- One of two flat side members that make up a drone's landing leg.
- Datum: the axis of the tube that carries the leg; x outward, y up, in the blade's plane.
- Collar on the tube: M3 threads at (0, 13) and (0, −13), and a pinch screw at (0, −21) that a 2 mm key must reach.
- Cross-piece between the two members: M3 thread at (36, −106).
- Toe: a 3 mm rivet at (112, −262) joins the pair inside a rubber cap with room 9.6 mm wide.
- A propeller's tip circle comes in to x = 36, between y = −60 and −65.
- Load per member: 52 N upward at the toe in a 3 g landing; about 225 N in a rare hard one.
- 300 a year.

With the toe 112 mm outboard, landing bends the blade in its own plane, where a flat strip is strong. I laser-cut it from 3 mm 7075-T6.

Just below the 17 mm head the strip is about 13.3 mm wide, and the lever to the toe is 107 mm. A 52 N landing gives 63 MPa there. The rare 225 N gives about 270 MPa, which would bring 6061 to yield but leaves 7075 well below its 500 MPa.

At propeller height the outer edge stays within x = 26, about 10 mm clear of the tips.

Seven slots, 4 mm wide, run down the middle of the shin. They save almost 4 g and cost at most 7 % of the bending strength, since the edges do the work. A 3 mm hole lets the key through to the pinch screw.

CAD program (build123d, mm):

```python
"""Leg blade."""

import math
from build123d import *

CLEAR = {3: 3.4, 4: 4.5, 6.35: 6.6, 8: 8.2, 10: 10.2}
ARM_Z = 268
BLADE_T = 3
RIVET_HOLE = 3.2
KEY_ROOM = 3
COLLAR_W = 23
COLLAR_TOP = 17
COLLAR_SCREW_Y = 13
PINCH_Y = -21
BLADE_HEAD_W, BLADE_BENDS = 17, (-16, -22)  # where the inner and the outer edge leave the head
KNEE, KNEE_W = (36, -106), 12.5
FOOT_R = 6
TOE_R = 4.8
LEG_LEAN = round(math.degrees(math.asin((COLLAR_W / 2 - 0.05) / (ARM_Z - FOOT_R + TOE_R))), 2)  # the toes meet
TOE = (112, -(ARM_Z - FOOT_R) / math.cos(math.radians(LEG_LEAN)))
SHIN = math.degrees(math.atan2(TOE[1] - KNEE[1], TOE[0] - KNEE[0]))
LEG_SLOTS, LEG_SLOT_W = (*((start, start + 12) for start in range(18, 90, 15)), (100, 130), (133, 160)), 4  # from the knee along the shin


def turned(angle, x, y):
    """The point x, y turned about the origin."""
    point = Vector(x, y).rotate(Axis.Z, angle)
    return point.X, point.Y


def through_holes(d, points):
    with Locations(*points):
        Hole(d / 2)


knee, toe, across = Vector(KNEE), Vector(TOE), Vector(turned(SHIN + 90, 1, 0))
half = BLADE_HEAD_W / 2
with BuildPart() as blade:
    with BuildSketch() as outline:
        with BuildLine():
            Polyline(toe + across * TOE_R, knee + across * KNEE_W / 2, (half, BLADE_BENDS[1]), (half, COLLAR_TOP + 1),
                     (-half, COLLAR_TOP + 1), (-half, BLADE_BENDS[0]), knee - across * KNEE_W / 2, toe - across * TOE_R)
            ThreePointArc(toe - across * TOE_R, toe + Vector(turned(SHIN, TOE_R, 0)), toe + across * TOE_R)
        make_face()
        fillet(outline.vertices().group_by(Axis.Y)[-1], 4)
        fillet(outline.vertices().filter_by(lambda v: KNEE[1] - KNEE_W < v.Y < 0), 25)
        for start, end in LEG_SLOTS:
            with Locations(knee + Vector(turned(SHIN, (start + end) / 2, 0))):
                SlotOverall(end - start, LEG_SLOT_W, rotation=SHIN, mode=Mode.SUBTRACT)
    extrude(amount=BLADE_T / 2, both=True)
    through_holes(CLEAR[3], [(0, COLLAR_SCREW_Y), (0, -COLLAR_SCREW_Y), KNEE])
    through_holes(RIVET_HOLE, [TOE])
    through_holes(KEY_ROOM, [(0, PINCH_Y)])  # a key reaches the pinch screw

result = blade.part
```
